A helium bottle of 20.5 kg, filled, lies across two saddles on the spacecraft's outer wall. Something must hold it down on each of them: two pieces a year.

Measure from the bottle's axis, with the wall below.

- The bottle is 360 across and wears a sponge liner 20 wide and 6 thick. Pressed to 4.2, the liner's outside has a radius of 184.2. Filling the bottle adds 0.9 to its radius, and the liner takes that up.
- Each saddle is 20 thick. Its two upright sides stand 184.2 from the axis and begin 88.5 below it. Each side has two M6 threads, 98.5 and 118.5 below the axis.
- An insulation blanket lies over the top, so keep it low and smooth.

Launch pulls the bottle off the wall with 2 g, and one piece takes 65% of that. With it, 6 g act along the bottle; the liner's glue holds them, 150 below the axis, on saddles 480 apart. After that it sits in vacuum for five years.

The pull is 20.5 kg × 2 g = 400 N, of which the worse strap takes 260 N. The 1.2 kN along the bottle tilts it and adds 1,200 × 150 / 480 = 375 N, so each leg takes 320 N. A thin band does this best: it follows the liner, and hardly shows under the blanket.

I cut it by laser from 1 mm stainless steel 304 and roll it to a U. It is 20 wide, like liner and saddle, with an inside radius of 184.2, so the liner is at its 4.2 mm once the legs lie on the saddle. The legs run straight down to 130.5 below the axis.

Two 6.6 mm holes in each leg meet the saddle's threads, with 12 mm from the last one to the end. Beside a hole 13.4 mm² remain: 320 / 13.4 = 24 MPa, against a yield of about 205. The liner's own pressure adds to that, and there is plenty left for it.

The model, in OpenSCAD:

```openscad
// Bottle strap.
// It is drawn down on the liner and screwed to the saddle, under the bottle's blanket.
// y points away from the wall; y = 0 is the saddle's foot, 238.5 below the bottle's axis.

$fn = 360;
eps = 0.01;

HALF_Y = 660;
BOTTLE_D = 360;
BOTTLE_AT = [290, -900, 1880];
SADDLE = [430, 20];
BOTTLE_STRAP = 1;
BOTTLE_STRAP_Y = [120, 140];
BOTTLE_LINER = 6;
LINER_SQUEEZE = 0.3;
CLEAR_M6 = 6.6;
TRAY_SHEET_T = 1.5;

BOTTLE_STAND = -HALF_Y - BOTTLE_AT[1] - TRAY_SHEET_T;
BOTTLE_SEAT = BOTTLE_D / 2 + BOTTLE_LINER * (1 - LINER_SQUEEZE);
STRAP_END = BOTTLE_STRAP_Y[0] - 12;

// A round top about the bottle's axis, with straight sides down to end.
module arch(radius, end) {
    translate([0, BOTTLE_STAND])
        circle(radius);
    translate([-radius, end])
        square([2 * radius, BOTTLE_STAND - end]);
}

module bottle_strap() {
    difference() {
        linear_extrude(SADDLE[1], center = true)
            difference() {
                intersection() {
                    arch(BOTTLE_SEAT + BOTTLE_STRAP, STRAP_END);
                    translate([-BOTTLE_D, STRAP_END])
                        square(2 * BOTTLE_D);
                }
                arch(BOTTLE_SEAT, STRAP_END - eps);
            }
        // Screw holes through both legs
        for (y = BOTTLE_STRAP_Y)
            translate([0, y, 0])
                rotate([0, 90, 0])
                    cylinder(d = CLEAR_M6, h = 2 * (BOTTLE_SEAT + BOTTLE_STRAP + 1), center = true, $fn = 96);
    }
}

bottle_strap();
```
